- Closes the rear of a servo motor, carries the shaft's rear bearing and locates the encoder.
- Datum: the joint face on the housing, z to the rear. The housing's bore is 120 mm and 5.3 mm deep, sealed by an O-ring of 1.5 mm cord. Outside, the housing is 129 mm wide and 130 mm high, with its corners cut back to leave the motor's mounting bolts free; the bracket follows that outline.
- Bearing 20 x 47 x 14 mm, from z = -11 to 3, loaded with 330 N radially. It floats lengthwise under a wave washer 2.2 mm high that pushes with 90 N. Its outer ring must not creep round.
- The shaft's 18 mm tail passes through to z = 9. The turning rotor, 74 mm across at its rear end, reaches back to z = -13.25.
- Four M5 frame bolts on a 135 mm circle, at 30, 120, 210 and 300 degrees.
- Encoder base: 54 mm bore on the shaft axis, four M3 screws on a 66.4 mm circle at 45 degrees.
- Encoder cover: four M3 screws on a 94 mm circle at 45 degrees.
- Live pins end at z = -6.5 on a 108 mm circle; keep 2 mm away.
- Coolant outside. Yearly need: 6,000.

Bearing seat, spigot and encoder boss must share one axis, but the rest is thin plate. That points to a die casting in A380, turned on both sides. The plate's edge is 3 mm thick and its web 4 mm.

The 47 mm seat runs on 2.2 mm past the bearing to a floor, which the wave washer pushes against. A groove of 49.5 mm diameter in the seat takes an O-ring that stops the outer ring from creeping while letting it slide. The 54 mm boss stands 5 mm proud and centres the encoder.

Four ribs on the diagonals stiffen the web between hub and spigot. They widen to pads under both sets of M3 screws. The pads reach only to z = -4.4, which keeps them clear of the live pins. The cover's holes are blind, 5.6 mm deep, and leave 1.8 mm of metal under them.

The part in CadQuery (millimetres):

```python
"""Rear bracket."""

import math
import cadquery as cq

STOCK = 0.5  # on machined faces of die castings
CAST_R = 0.5  # in their inside corners
LEAD_IN = 0.5
SLIP = 0.03  # play of spigots, off the shaft
CLEAR = {3: 3.4, 5: 5.5}  # clearance holes, ISO 273
FLANGE = 130
FLANGE_CORNERS = 165
TIE_PCD = 135
TIE_ANGLE = 30
SPIGOT_D, SPIGOT_BORE, SPIGOT_L = 120, 114, 5
GROOVE_D = 117.6
GROOVE_W = 2
HOUSING_AT, HOUSING_L = 15, 87
FLAT_W, RELIEF_R, EDGE_R = 84, 12, 1
SHOULDER_W, SIDE_W, SIDE_H = 126, 129, 56
REAR_BEARING, REAR_BEARING_AT = (20, 47, 14), 91  # 6204
REAR_AT = HOUSING_AT + HOUSING_L
REAR_T = 3
REAR_WEB, REAR_HUB_L, BOSS_D, BOSS_H, REAR_HOLE = 1, 12, 54, 5, 36
REAR_RIB, REAR_PAD, REAR_PAD_L = 3, 8, 4.4
FOOT_THREAD, FOOT_DRILL = 4.8, 5.6  # depths of the cover's four blind M3 holes
WAVE_H = 2.2
CREEP_GROOVE_D, CREEP_AT = 49.5, REAR_BEARING_AT + REAR_BEARING[2] / 2  # an O-ring keeps the floating outer ring from turning in its seat
WAVE_AT = REAR_BEARING_AT + REAR_BEARING[2]
EAR_PCD = 66.4
FOOT_PCD = 94


def polar(radius, degrees):
    return radius * math.cos(math.radians(degrees)), radius * math.sin(math.radians(degrees))


def circle_of(diameter, count, start=0):
    return [polar(diameter / 2, start + 360 * k / count) for k in range(count)]


def rounded(corners):
    """Each corner as the points where its edges end: one if it is sharp, or the start, middle and end of its arc."""
    spots = []
    for before, corner, after in zip(corners[-1:] + corners[:-1], corners, corners[1:] + corners[:1]):
        here = cq.Vector(*corner[:2])
        if len(corner) == 2:
            spots.append([here])
            continue
        a, b = (cq.Vector(*before[:2]) - here).normalized(), (cq.Vector(*after[:2]) - here).normalized()
        half, r = math.acos(a.dot(b)) / 2, corner[2]
        spots.append([here + a * (r / math.tan(half)), here + (a + b).normalized() * (r / math.sin(half) - r), here + b * (r / math.tan(half))])
    return spots


def outline(corners, plane="XZ", offset=0):
    """A closed wire through corners (a, b); a third number rounds that corner."""
    spots = rounded(corners)
    start = spots[0][-1]
    sketch = cq.Workplane(plane).workplane(offset=offset).moveTo(start.x, start.y)
    for spot in spots[1:] + spots[:1]:
        sketch = sketch.lineTo(spot[0].x, spot[0].y)
        if len(spot) == 3:
            sketch = sketch.threePointArc((spot[1].x, spot[1].y), (spot[2].x, spot[2].y))
    return sketch.close()


def mirrored(quarter):
    """A whole outline from the corners of its first quarter, given from +x round to +y."""
    half = [*quarter, *[(-c[0], *c[1:]) for c in reversed(quarter)]]
    return [*half, *[(c[0], -c[1], *c[2:]) for c in reversed(half)]]


def inside_corners(part):
    """The sharp hollow edges of a casting, which the die rounds."""
    solid = part.solids().val()
    sides = {}
    for face in solid.Faces():
        for edge in face.Edges():
            normal = face.normalAt(edge.positionAt(0.5))
            sides.setdefault(edge.hashCode(), (edge, []))[1].append(normal)
    hollow = []
    for edge, normals in sides.values():
        a, b = normals[0], normals[-1]
        # beside a hollow edge, a step out of one face and into the other stays in the metal
        if a.cross(b).Length > 0.44 and solid.isInside(edge.positionAt(0.5) + (a - b) * 0.01):
            hollow.append(edge)
    return hollow


TIE_HOLES = circle_of(TIE_PCD, 4, TIE_ANGLE)
EAR_HOLES = circle_of(EAR_PCD, 4, 45)
FOOT_HOLES = circle_of(FOOT_PCD, 4, 45)


def body_corners():
    """The section of housing and rear bracket: a square with relieved corners."""
    side, top = [(SIDE_W / 2, SIDE_H / 2, 10), (SHOULDER_W / 2, FLAT_W / 2, EDGE_R)], [(FLAT_W / 2, FLANGE / 2, EDGE_R)]
    return mirrored([*side, (FLAT_W / 2, FLAT_W / 2, RELIEF_R), *top])


def spigot(face, way):
    """Corners of a bracket's spigot with its O-ring groove, from the joint face to the tip."""
    r, land = (SPIGOT_D - SLIP) / 2, (SPIGOT_L - GROOVE_W) / 2
    steps = [(r, 0), (r, land), (GROOVE_D / 2, land), (GROOVE_D / 2, land + GROOVE_W), (r, land + GROOVE_W), (r, SPIGOT_L - LEAD_IN), (r - LEAD_IN, SPIGOT_L)]
    return [(radius, face + way * z) for radius, z in steps]


BOSS_Z, POCKET_Z = REAR_T + BOSS_H, WAVE_AT + WAVE_H - REAR_AT
REAR_BEARING_SEAT = [(REAR_BEARING[1] / 2 + LEAD_IN, -REAR_HUB_L), (REAR_BEARING[1] / 2, 1 - REAR_HUB_L), (REAR_BEARING[1] / 2, POCKET_Z), (REAR_HOLE / 2, POCKET_Z), (REAR_HOLE / 2, BOSS_Z)]
REAR_BOSS = [((BOSS_D - SLIP) / 2 - LEAD_IN, BOSS_Z), ((BOSS_D - SLIP) / 2, BOSS_Z - LEAD_IN), ((BOSS_D - SLIP) / 2, REAR_T), (FLANGE_CORNERS / 2, REAR_T)]


def rear_bracket_casting():
    hub, rim, seat, hole, back = BOSS_D / 2 + STOCK, SPIGOT_BORE / 2, REAR_BEARING[1] / 2 - STOCK, REAR_HOLE / 2 - STOCK, REAR_T + STOCK

    # flange, with 2.5 degrees of draft
    depth = REAR_T + 2 * STOCK
    wide = outline(body_corners(), "XY", back).val()
    narrow = wide.offset2D(-depth * math.tan(math.radians(2.5)), "intersection")[0].moved(cq.Location((0, 0, -depth)))
    flange = cq.Workplane(obj=cq.Solid.makeLoft([wide, narrow], True))
    flange = flange.cut(cq.Workplane("XY").circle(rim + 1).extrude(20, both=True))

    turned = outline([(hole, BOSS_Z + STOCK), (hole + 0.3, POCKET_Z - STOCK), (seat - 0.6, POCKET_Z - STOCK), (seat, -REAR_HUB_L - STOCK), (hub, -REAR_HUB_L - STOCK), (hub + 0.6, -REAR_WEB, 1.5),
                      (rim - 0.1, -REAR_WEB, 1.5), (rim + 0.3, -SPIGOT_L - STOCK), (SPIGOT_D / 2 + STOCK, -SPIGOT_L - STOCK), (SPIGOT_D / 2 + STOCK + 0.2, -STOCK), (SPIGOT_D / 2 + STOCK + 0.2, back),
                      (hub + 0.2, back), (hub, BOSS_Z + STOCK)]).revolve(360, (0, 0), (0, 1))
    casting = flange.union(turned)

    # ribs, which widen to pads under the encoder's screws
    length, width = FOOT_PCD / 2 - hub + 7.5, REAR_PAD + 1
    draft = 2 * REAR_PAD_L * math.tan(math.radians(6))
    pad = (
        cq.Workplane("XY", origin=((hub + FOOT_PCD / 2) / 2 + 1.25, 0, 0))
        .slot2D(length, width)
        .workplane(offset=-REAR_PAD_L)
        .slot2D(length - draft, width - draft)
        .loft(ruled=True)
    )
    length, width = rim - FOOT_PCD / 2 + 2, REAR_RIB + 0.6
    draft = 2 * (REAR_PAD_L - 0.5) * math.tan(math.radians(6))
    rib = (
        cq.Workplane("XY", origin=((FOOT_PCD / 2 + rim) / 2 + 1, 0, 0))
        .rect(length, width)
        .workplane(offset=0.5 - REAR_PAD_L)
        .rect(length - draft, width - draft)
        .loft(ruled=True)
    )
    for tool in (pad, rib):
        for angle in (45, 135, 225, 315):
            casting = casting.union(tool.rotate((0, 0, 0), (0, 0, 1), angle))

    return casting.newObject(inside_corners(casting)).fillet(CAST_R)


far = FLANGE_CORNERS / 2
machined = outline([(0, -20), (far, -20), (far, 0), *spigot(0, -1), (45, -SPIGOT_L), (45, -REAR_HUB_L), *REAR_BEARING_SEAT, *REAR_BOSS, (far, 20), (0, 20)]).revolve(360, (0, 0), (0, 1))

bracket = (
    rear_bracket_casting()
    .cut(machined)
    .copyWorkplane(cq.Workplane("XY", origin=(0, 0, BOSS_Z)))
    .pushPoints(TIE_HOLES)
    .hole(CLEAR[5])
    .copyWorkplane(cq.Workplane("XY", origin=(0, 0, REAR_T)))
    .pushPoints(FOOT_HOLES)
    .hole(3, FOOT_THREAD)  # M3
    .pushPoints(FOOT_HOLES)
    .hole(2.5, FOOT_DRILL)
    .copyWorkplane(cq.Workplane("XY", origin=(0, 0, BOSS_Z)))
    .pushPoints(EAR_HOLES)
    .hole(3)  # M3
    .cut(cq.Workplane("XY", origin=(0, 0, CREEP_AT - REAR_AT)).cylinder(GROOVE_W, CREEP_GROOVE_D / 2))
)

result = bracket
```
